- Purpose: cushions an index or middle fingertip at the closed end of a thimble, while an elastic cord keeps the thimble pulled on for an hour.
- The thimble's bore is an oval of 16 x 13 mm, made of two half rounds joined by straight sides. Its flat end wall, on which the pad rests, is the datum.
- The fingertip is 15 x 12.5 mm with a rounded end. With the cord pulling, its end should rest 3 mm from the wall, since that fixes the length of the device.
- Push on the fingertip: 1.1 to 1.4 N with the hand straight, 2 N at most.
- The pad goes in through the thimble's open mouth.
- Bare skin, indoors. Ten needed each year.

A small steady push has to spread over the fingertip, and the fingertip has to stop 3 mm from the wall. Foam, cut from sheet, does both if it is firm enough, and needs no tooling.

The pad is 5 mm thick. The fingertip is meant to sink 2 mm, which leaves the 3 mm wanted and lets the foam wrap round the rounded end instead of meeting it at one point. How far it really sinks under 1.1 to 1.4 N must be tried with the chosen foam. Common upholstery foam gives way by 40% at some 3 to 5 kPa; the fingertip brings 15 to 19 kPa, as reckoned below, and would sink well past 2 mm. So start with a foam that bears about 17 kPa at 40%.

The outline follows the bore, 0.2 mm smaller overall: 15.8 x 12.8 mm. It so slides down the thimble without buckling and still covers nearly the whole wall. Its area is about 167 mm², but the rounded fingertip, sunk 2 mm, touches only some 11 x 8.5 mm of it, about 73 mm². There 1.1 to 1.4 N averages 15 to 19 kPa, and the 2 N peak 2 / 73 = 0.027 N/mm², or 27 kPa. The skin's capillaries can begin to close near 4 kPa, so the trial must last the full hour and watch the fingertip for numbness and lasting marks.

Both faces are flat and alike, so it can't be glued in the wrong way round.

CAD program (build123d, mm):

```python
"""Large pad."""

from collections import namedtuple
from build123d import *

Size = namedtuple("Size", "wide deep shell saddle bore bore_deep pulp")
LARGE = Size(wide=21, deep=18, shell=35, saddle=18, bore=16, bore_deep=13, pulp=8)
PAD = 5
PAD_PLAY = 0.2


def back_of(size, half):
    """Half the depth of the oval that is twice half wide and runs parallel to the bore."""
    return half - (size.bore - size.bore_deep) / 2


def oval(size, half):
    with BuildSketch(mode=Mode.PRIVATE) as section:
        SlotOverall(2 * half, 2 * back_of(size, half))
    return section.sketch


size = LARGE

with BuildPart() as part:
    extrude(oval(size, (size.bore - PAD_PLAY) / 2), amount=PAD)

result = part.part
```
